This floor joins a greenhouse robot's cabinet to its hull; 20 are needed a year. From the cabinet's centre, x right and y to the rear, four frame posts stand at (±168, ±188) on M5 screws from below. The hull's two flanges, out to x = ±112, take M4 screws at x = ±102, y = -165, -125, -20, 85 and 125.

On top sit the front bumper (M6 at x = ±55 and ±144, y = -244), the battery tray (M5 at x = ±60, y = -15 and 169) and an equipment plate (M5 at x = ±125, y = -37). Cable grommets for 36 mm holes go at (±40, -140). Tracks run 9 mm below the underside. The outline may reach x = ±180 and y = -312 to 240. A push on the robot's arm loads a post with 200 N, besides 75 N of weight; soil and pesticide splash it.

Everything bolts to one level, so a flat plate does the job: 6061-T6, 4 mm thick, laser cut and powder coated. It measures 356 x 503 mm, enough to carry the posts' full feet and the bumper's screws.

The posts stand 56 mm outside the hull's flanges, so the plate bends there. With 275 N on a post and about 100 mm of plate width working, stress is 6 x 275 x 56 / (100 x 16) = 58 MPa, far below yield.

Once the plate lies on the hull, nobody can hold a nut below it, so bumper, battery tray and equipment plate screw into pressed-in clinch nuts. The M6 nuts stand 4 mm below the plate, well clear of the tracks. Hull and post screws pass through plain clearance holes. The corners have a 6 mm radius.

CAD program (CadQuery, mm):

```python
"""Chassis plate."""

import cadquery as cq

CLEAR = {3: 3.4, 4: 4.5, 5: 5.5, 6: 6.6, 8: 9}  # clearance holes by thread
CLINCH_HOLE = {3: 4.2, 4: 5.4, 5: 6.4, 6: 8.7}  # for self-clinching nuts
CHASSIS_Y = -20
HULL_LENGTH = 470
WELD_LAND = 4
PLATE_T = 4
HULL_REAR = CHASSIS_Y + HULL_LENGTH / 2
CHASSIS_FRONT, CHASSIS_BOLT_X, CHASSIS_BOLT_YS = -284, 102, (-145, -105, 0, 105, 145)
BUMPER_BOLTS = [(x, -244) for x in (-144, -55, 55, 144)]
HULL_WAYS, HULL_WAY_D = {"Driver grommet": (40, -140), "Hull grommet": (-40, -140)}, 36
CELL = 20
CAB_HALF = 180
CAB_END = 200
PANEL_T = 2
POST_X, POST_Y = CAB_HALF - PANEL_T - CELL / 2, CAB_END - PANEL_T - CELL / 2
BEARER_YS = (-45, 110)
BATTERY_Y = 77
BATTERY_SCREWS = [(x, BATTERY_Y + y) for x in (-60, 60) for y in (-92, 92)]
RACK_BACK = BEARER_YS[0] - CELL / 2
RACK_FOOT_SCREWS = [(x, RACK_BACK + 18) for x in (-125, 125)]


def make_chassis_plate():
    return (
        cq.Workplane("XY", origin=(0, CHASSIS_FRONT, 0))
        .box(2 * POST_X + CELL, HULL_REAR + WELD_LAND - CHASSIS_FRONT, PLATE_T, centered=(True, False, False))
        .edges("|Z")
        .fillet(6)
        .faces(">Z")
        .workplane(origin=(0, 0, PLATE_T))
        .pushPoints([(s * CHASSIS_BOLT_X, CHASSIS_Y + y) for s in (-1, 1) for y in CHASSIS_BOLT_YS])
        .hole(CLEAR[4])
        .pushPoints([(a * POST_X, b * POST_Y) for a in (-1, 1) for b in (-1, 1)])
        .hole(CLEAR[5])
        .pushPoints(BUMPER_BOLTS)
        .hole(CLINCH_HOLE[6])
        # seats of battery tray and equipment plate, and the cable ways into the hull
        .pushPoints(BATTERY_SCREWS + RACK_FOOT_SCREWS)
        .hole(CLINCH_HOLE[5])
        .pushPoints(list(HULL_WAYS.values()))
        .hole(HULL_WAY_D)
    )


result = make_chassis_plate()
```
